Needed: 30,000 a year of a small pinion for the fast end of a servo gearbox. It passes 0.04 N m at stall and turns at about 4,350 rpm, greased, on a fixed 1.98 mm pin.

All heights are from its lower end, in mm. A brass bush ends at z −0.1. Another gear on the same pin starts at z 3.5 and rests on this one, so the two must keep their distance.

The wheel that drives it is 1.0 thick, from z 0. Its hole has 12 tooth spaces of module 0.3 form, 3.68 across the outer ends and 3.3 across the inner ones.

It drives a 48-tooth wheel: module 0.3, 20°, shift −0.4, centres 9.0, z 1.5 to 3.0. On the opposite side, 10.6 away, stands the large output gear, 15 across from z 1.4 and 16.88 across from z 3.25.

The trap is the output gear. Its teeth come within 10.6 − 8.44 = 2.16 mm of this axis, while a 12-tooth pinion of module 0.3, shifted +0.4, has a tip radius of 2.22 mm. Full-height teeth up to the next gear would touch it.

So the teeth stop at z 2.9, and the last 0.5 mm is turned to a plain 3.0 mm collar. The collar carries the gear above and clears the output teeth by 0.66 mm. The driven wheel still has 1.4 mm of tooth contact.

At the lower end the teeth are turned to 3.7 mm over 1.0 mm and pressed 0.02 mm tight into the wheel's toothed hole. The teeth take the torque, so the light press leaves the 2.0 mm bore free on its pin.

Only 0.55 mm of metal remains between bore and tooth roots, and the pinion turns fast on a hard pin. I use 16MnCr5, turned, hobbed and case-hardened.

The part in build123d (millimetres):

```python
"""First gear pinion."""

from math import acos, cos, degrees, pi, radians, sin, tan
from build123d import *

SEAM = 0.1
LEAD_IN = 0.15
MESH_2 = (0.3, 12, 48)
SHIFT, PRESSURE_ANGLE = 0.4, 20  # pinions shifted out, wheels in
FACE_1 = 1.0
PINION_1_L = 3.4
SEAT_1_D = 3.7
THRUST_D, THRUST_L = 3.0, 0.5  # a collar on the first pinion carries the third gear and clears the output gear
GEAR_BORE = 2.0
BORE_CHAMFER = 0.1
UP = (Align.CENTER, Align.CENTER, Align.MIN)


def polar(r, angle):
    return r * cos(radians(angle)), r * sin(radians(angle))


def tip_d(module, teeth, shift):
    return module * (teeth + 2 + 2 * shift)


def root_d(module, teeth, shift):
    return module * (teeth - 2.5 + 2 * shift)


def toothed(module, teeth, shift, backlash=0, tip=None, root=None):
    """Section of an involute gear, with a tooth on +x."""
    alpha = radians(PRESSURE_ANGLE)
    base = module * teeth / 2 * cos(alpha)
    top, bottom = (tip or tip_d(module, teeth, shift)) / 2, (root or root_d(module, teeth, shift)) / 2
    start = bottom if base < bottom + 0.02 else base

    def half(r):
        roll = acos(min(base / r, 1))
        return degrees((pi / 2 + 2 * shift * tan(alpha) - backlash / module) / teeth + tan(alpha) - alpha - tan(roll) + roll)

    step, flank = 360 / teeth, (start, (start + top) / 2, top)
    arc = lambda *points: Edge.make_three_point_arc(*(polar(r, a) for r, a in points))
    tooth = [arc(*((r, -half(r)) for r in flank)), arc((top, -half(top)), (top, 0), (top, half(top))), arc(*((r, half(r)) for r in flank[::-1]))]
    if start > bottom:
        tooth = [Edge.make_line(polar(bottom, -half(start)), polar(start, -half(start))), *tooth, Edge.make_line(polar(start, half(start)), polar(bottom, half(start)))]
    tooth.append(arc((bottom, half(start)), (bottom, step / 2), (bottom, step - half(start))))
    return Face(Wire([edge.rotate(Axis.Z, k * step) for k in range(teeth) for edge in tooth]))


def turned(*points):
    """Half section of a round piece, from (radius, height) points."""
    with BuildSketch(Plane.XZ) as section:
        Polygon(*points, align=None)
    return section.sketch


mesh = MESH_2
length = PINION_1_L
seat_d = SEAT_1_D
seat_l = FACE_1
collar = THRUST_L

module, teeth, _ = mesh
seat, outside = seat_d / 2, tip_d(module, teeth, SHIFT)
with BuildPart() as gear:
    extrude(toothed(module, teeth, SHIFT), length)
    revolve(turned((seat - LEAD_IN, 0), (outside, 0), (outside, seat_l), (seat, seat_l), (seat, LEAD_IN)), Axis.Z, mode=Mode.SUBTRACT)
    if collar:
        revolve(turned((THRUST_D / 2, length - collar), (outside, length - collar), (outside, length), (THRUST_D / 2, length)), Axis.Z, mode=Mode.SUBTRACT)
    Cylinder(GEAR_BORE / 2, length, align=UP, mode=Mode.SUBTRACT)
    chamfer([e for e in gear.edges().filter_by(GeomType.CIRCLE) if e.is_closed and e.radius < THRUST_D / 2 - SEAM], BORE_CHAMFER)

result = gear.part
```
